- Uses an air jet to draw a syringe's line down to 40 kPa below atmosphere. The syringe's own air, up to 5.5 bar, also vents through it after every shot.
- Datum: depth from the mouth, which meets the nozzle's hexagon.
- Nozzle inside: 9.95 mm diameter for the first 1 mm; locking groove 7.4 mm in diameter, 3.15 mm wide, centred at 2.6 mm; 8.95 mm lands to 8.3 mm, with a 6.5×1.5 O-ring on a 6.6 mm groove at 6.3 mm; then a 4 mm snout ending at 13 mm with a 1 mm jet.
- The suction port is turned to face its hose at assembly, then fixed. It takes an M5 elbow with an 8 mm washer.
- Exhaust: polyurethane hose 6×4 mm, in line with the jet.
- If that hose is blocked, 7 bar on a 9 mm seal pushes the part off with 45 N.
- 4,000 a year; dry air, indoors.

Jet, mixing bore and exhaust share one axis, so this is a turned piece. C360 brass hexagon bar, 16 mm across flats, also gives the elbow's washer a flat seat.

The mouth is 10 mm wide and narrows to 9 mm at 5.1 mm depth. The O-ring therefore passes the set screw's hole without touching it and is then squeezed 20%. An M3 set screw at 2.6 mm enters the nozzle's groove. It takes the 45 N and fixes the angle.

The suction port is at 11 mm, beside the slim snout. The chamber's drilled end funnels air into the mixing bore, about 3 mm beyond the jet. That bore is 2.5 mm, 6 times the jet's area, since vented syringe air must pass too. It runs for 10 mm, then opens to 3 mm over the last 5 mm to recover pressure.

The end is turned to a barb with a 5.4 mm crest, which stretches the 4 mm hose.

CAD program (CadQuery, mm):

```python
"""Venturi body."""

import math

import cadquery as cq

HEX, PORT_D = 16, 5
CHAMBER_D = 9
SWIVEL_D = 10
SWIVEL_BORE = [(SWIVEL_D, 0), (SWIVEL_D, -4.2), (CHAMBER_D, -5.1)]  # the O-ring passes the set screw's hole freely
SET_AT = 2.6
VENTURI_L, VENTURI_PORT, SUCTION_L, MIXER_D, DIFFUSER_D, DIFFUSER_L = 31, 11, 14, 2.5, 3, 5
DRILL_POINT = 0.3  # of the diameter
BARB_D, BARB_ROOT, BARB_TIP, BARB_CONE, BARB_L = 5.4, 4.6, 3.9, 4, 8  # for a 6 x 4 hose


def turned(*corners):
    """A half section of (diameter, z) corners, revolved about Z."""
    points = [(d / 2, z) for d, z in corners]
    return cq.Workplane("XZ").polyline(points).close().revolve(360, (0, 0, 0), (0, 1, 0))


def hose_barb(tip, way):
    """(diameter, z) corners from its root to its tip."""
    return [(d, tip - way * back) for d, back in ((BARB_ROOT, BARB_L), (BARB_ROOT, BARB_CONE), (BARB_D, BARB_CONE), (BARB_TIP, 0))]


body = (
    cq.Workplane("XY")
    .polygon(6, HEX / math.cos(math.pi / 6))
    .extrude(BARB_L - VENTURI_L)
    .union(turned((0, BARB_L - VENTURI_L), *hose_barb(-VENTURI_L, -1), (0, -VENTURI_L)))
    .cut(turned((0, 0), *SWIVEL_BORE, (CHAMBER_D, -SUCTION_L), (0, -SUCTION_L - DRILL_POINT * CHAMBER_D)))
    .cut(turned((0, 0), (MIXER_D, 0), (MIXER_D, DIFFUSER_L - VENTURI_L), (DIFFUSER_D, -VENTURI_L), (0, -VENTURI_L)))
)
for d, z in ((PORT_D, -VENTURI_PORT), (3, -SET_AT)):  # M5 suction port, M3 set screw
    body = body.cut(cq.Workplane("XZ", origin=(0, 0, z)).circle(d / 2).extrude(-HEX / 2))

result = body
```
